Each boom of a drone has a stiff inner frame that carries two lift motors. It needs a smooth cover in two halves; this is the half on the -x side. Datum: x from the boom's middle, y aft from the wing's leading edge, z from the ground.

The frame's side is at x = -17.6. It is 12 mm high at the motors, y = -408 and 592, and 42 mm at y = 90, with its middle at z = 246.5 and 223.5. Motor bases sit at z = 259. A wing panel ends at x = -19.5.

Through the side pass tubes of 21.9 mm at (y, z) = (72, 225) and 11.8 at (165, 220), a 10 mm bore at (32, 223) and a 42 × 15 connector at (120, 223), which slopes 2.5° down to the rear. Motor seats 24 × 28 come up through the top. Cooling plates 24 × 84 sit in the underside at y = -265 and 455. Each motor's leads, 12 mm wide side by side, pass the top 18 mm from its axis, toward the wing. Its screws are driven from below, and so are two screws at x = ±7.5, y = 31 that lock the wing panels. Strips of 12 × 0.5 mm inside back most of the seam at x = 0, and both halves are glued to them.

Rotor wash presses with up to 570 Pa. Sun and rain. Two per aircraft, 120 a year.

The frame carries the motors, so the cover only has to be smooth, light and weatherproof. Vacuum-formed ASA suits that: it stands sun, and the tool is cheap for 120 a year.

The wall is 1.2 mm. With a thin glue line it fills the space between the frame's side and an outer face at x = -19, which leaves 0.5 mm to the wing panel. The flat side is bonded to the frame. The wash blows down on the top, which reaches 18 mm in from there. Even as a cantilever, without help from the other half, it bears 0.00057 × 18² / 2 = 0.09 N mm per mm of length, or 0.4 MPa in the 1.2 mm wall; ASA yields at about 40 MPa.

The half is drawn sideways from its tool, so top and underside lean 1.5° and the long edges have 6 mm radii. The depth follows the frame, from 23 mm at the ends to 53 mm at the wing. The ends are rounded.

Ports for tubes and connector are 0.2 mm larger all round. The openings in top and underside are half in each shell, with 0.5 mm round seats and cooling plates. A 3 mm drain sits in the underside at y = 260.

The part in FreeCAD (millimetres):

```python
"""Boom right shell."""

import math
import FreeCAD as App
import Part
from FreeCAD import Vector

BOOM_WALL = 1.2
BOND, SKIN_BOND, SEAM = 0.1, 0.18, 0.5  # glue line, glue line on a skin, gap at a seam
DRAFT = 1.5
DRAIN_D = 3
WING_Z, INCIDENCE = 221, 2.5
BOOM_W = 38
MAIN, MAIN_D, REAR, REAR_D = (72, 7.4), 22, (165, 6.4), 12  # joiner tubes
GROUND = {MAIN_D: 21.9, REAR_D: 11.8}
JOINERS = [(MAIN, GROUND[MAIN_D]), (REAR, GROUND[REAR_D])]
LOCK = (32, 3.5)
LOCK_BORE = 10
PLUG_AT = (120, 7.5)
PLUG = (42, 15, 12)
FRONT_ROTOR, ROTOR_PITCH, BOOM_OVERHANG, BOOM_CORNER, BOOM_TOP, BOOM_END = -408, 1000, 10, 6, 258, 235
REAR_ROTOR = FRONT_ROTOR + ROTOR_PITCH
BOOM = [(FRONT_ROTOR - BOOM_OVERHANG, BOOM_END, BOOM_TOP), (-375, BOOM_END, BOOM_TOP), (-320, 233, BOOM_TOP), (-250, 226, 257), (-180, 217.5, 255),
        (-110, 209, 253), (-50, 202, 251), (10, 198, 250), (90, 197, 250), (220, 195, 240), (300, 195, 230), (360, 203, 235), (420, 214.5, 244),
        (480, 226, 253), (555, BOOM_END, BOOM_TOP), (REAR_ROTOR + BOOM_OVERHANG, BOOM_END, BOOM_TOP)]
BOOM_NOTCH, LEAD_NOTCH, NOTCH_REACH = 25, 13, 8  # width of the openings in top and underside, and their height across the wall
BOOM_DRAIN = (9.5, 260)
SEAT_L = 28
BOOM_DRIVERS = (-265, 455)  # y of the motor controllers, under the rotors' wash
SPREADER = (24, 84, 1.5)
SPREADER_SCREW = 37.5
MOTOR_LEAD_R = 18
WING = App.Placement(Vector(0, 0, WING_Z), App.Rotation(Vector(1, 0, 0), -INCIDENCE))


def even(rows, count):
    """Rows at even steps, on curves that pass through the given ones and never overshoot them."""
    steps = [math.hypot(b[0] - a[0], max(abs(v - u) for u, v in zip(a[1:4], b[1:4]))) for a, b in zip(rows, rows[1:])]
    rates = [[(v - u) / h for u, v in zip(a, b)] for a, b, h in zip(rows, rows[1:], steps)]
    slopes = [rates[0], *([2 * p * q / (p + q) if p * q > 0 else 0 for p, q in zip(a, b)] for a, b in zip(rates, rates[1:])), rates[-1]]
    out = []
    for i in range(count):
        s, k = i * sum(steps) / (count - 1), 0
        while k < len(steps) - 1 and s > steps[k]:
            s, k = s - steps[k], k + 1
        t, h = s / steps[k], steps[k]
        out.append([(1 + 2 * t) * (1 - t) ** 2 * a + t * (1 - t) ** 2 * h * p + t * t * (3 - 2 * t) * b + t * t * (t - 1) * h * q
                    for a, b, p, q in zip(rows[k], rows[k + 1], slopes[k], slopes[k + 1])])
    return out


def between(rows, at):
    """The row whose first number is at."""
    k = min(max(sum(r[0] <= at for r in rows), 1), len(rows) - 1)
    t = (at - rows[k - 1][0]) / (rows[k][0] - rows[k - 1][0])
    return [a + (b - a) * t for a, b in zip(rows[k - 1], rows[k])]


def boom_rows(count):
    return even(BOOM, count)


def boom_section(y, z0, z1, wall):
    half, drop = BOOM_W / 2 - wall, math.tan(math.radians(DRAFT))
    top, bottom, radius = z1 - wall, z0 + wall, BOOM_CORNER - wall
    turn = math.radians(90 - DRAFT) / 2  # half the turn at a corner
    reach = radius * math.tan(turn)  # from a corner to the ends of its arc
    x = half - reach * math.cos(math.radians(DRAFT))
    upper, lower = top - half * drop - reach, bottom + half * drop + reach
    mid_x, mid_z = half - radius + radius * math.cos(turn), radius * math.sin(turn)
    p = [Vector(u, y, v) for u, v in (
        (0, top), (x, top - x * drop), (mid_x, upper + mid_z), (half, upper),
        (half, lower), (mid_x, lower - mid_z), (x, bottom + x * drop), (0, bottom))]
    return Part.Wire([
        Part.makeLine(p[0], p[1]),
        Part.Arc(p[1], p[2], p[3]).toShape(),
        Part.makeLine(p[3], p[4]),
        Part.Arc(p[4], p[5], p[6]).toShape(),
        Part.makeLine(p[6], p[7]),
        Part.makeLine(p[7], p[0]),
    ])


def boom_half(wall=0.0):
    sections = [boom_section(*row, wall) for row in boom_rows(48)]
    half = Part.makeLoft(sections, True, False, False, 8)
    ends = []
    for section, row, way in ((sections[0], BOOM[0], -1), (sections[-1], BOOM[-1], 1)):
        ends.append(Part.Face(section).revolve(Vector(0, row[0], 0), Vector(0, 0, way), 90))
    return half.multiFuse(ends)


def boom_driver(y):
    """Place of a heat spreader in the boom's underside: y, z, slope."""
    (_, a, _), (_, b, _) = (between(boom_rows(300), y + way * SPREADER_SCREW) for way in (-1, 1))
    return y, (a + b) / 2, math.degrees(math.atan2(b - a, 2 * SPREADER_SCREW))


def boom_ports(play):
    """Where joiners, lock pin and socket pass a boom's side."""
    ports = [Part.makeCylinder(d / 2 + play, BOOM_W, Vector(0, *at), Vector(1, 0, 0))
             for at, d in (*JOINERS, (LOCK, LOCK_BORE))]
    length, height = PLUG[0] + 2 * play, PLUG[1] + 2 * play
    socket = Part.makeBox(BOOM_W, length, height, Vector(0, PLUG_AT[0] - length / 2, PLUG_AT[1] - height / 2))
    ports.append(socket.makeFillet(3, [e for e in socket.Edges if e.BoundBox.XLength > BOOM_W / 2]))
    return [port.transformed(WING.toMatrix()) for port in ports]


def boom_notches():
    # Openings in top and underside: y, z, length, slope, width. For the lock screws, the motors' seats, leads and screws, and the controllers.
    # Those on top lie under the motors and are sealed with silicone
    notches = [(LOCK[0] - 1, between(boom_rows(300), LOCK[0])[1], 11, 0, BOOM_NOTCH)]
    for y, way in ((FRONT_ROTOR, 1), (REAR_ROTOR, -1)):
        notches += [(y, BOOM_TOP, SEAT_L + 2 * SEAM, 0, BOOM_NOTCH), (y + way * (MOTOR_LEAD_R - 1), BOOM_TOP, 8, 0, LEAD_NOTCH), (y, BOOM_END, SEAT_L - 4, 0, BOOM_NOTCH)]
    for y, z, slope in map(boom_driver, BOOM_DRIVERS):
        notches.append((y, z, SPREADER[1] + 2 * SEAM, slope, BOOM_NOTCH))
    return notches


def make_boom_left_shell():
    # A fairing: the frame inside carries the load
    shell = boom_half()
    shell = shell.cut(Part.makeBox(BOOM_W, 1200, 100, Vector(SKIN_BOND / 2 - BOOM_W, -500, 180)))
    shell = shell.cut(boom_half(BOOM_WALL))
    for port in boom_ports(2 * BOND):
        shell = shell.cut(port)
    for y, z, length, slope, width in boom_notches():
        notch = Part.makeBox(width, length, NOTCH_REACH, Vector(-width / 2, -length / 2, -NOTCH_REACH / 2))
        place = App.Placement(Vector(0, y, z), App.Rotation(Vector(1, 0, 0), slope))
        shell = shell.cut(notch.transformed(place.toMatrix()))
    z = between(boom_rows(300), BOOM_DRAIN[1])[1]
    return shell.cut(Part.makeCylinder(DRAIN_D / 2, NOTCH_REACH, Vector(*BOOM_DRAIN, z - NOTCH_REACH / 2)))


part = make_boom_left_shell()

result = part.mirror(Vector(0, 0, 0), Vector(1, 0, 0))
Part.show(result)
```
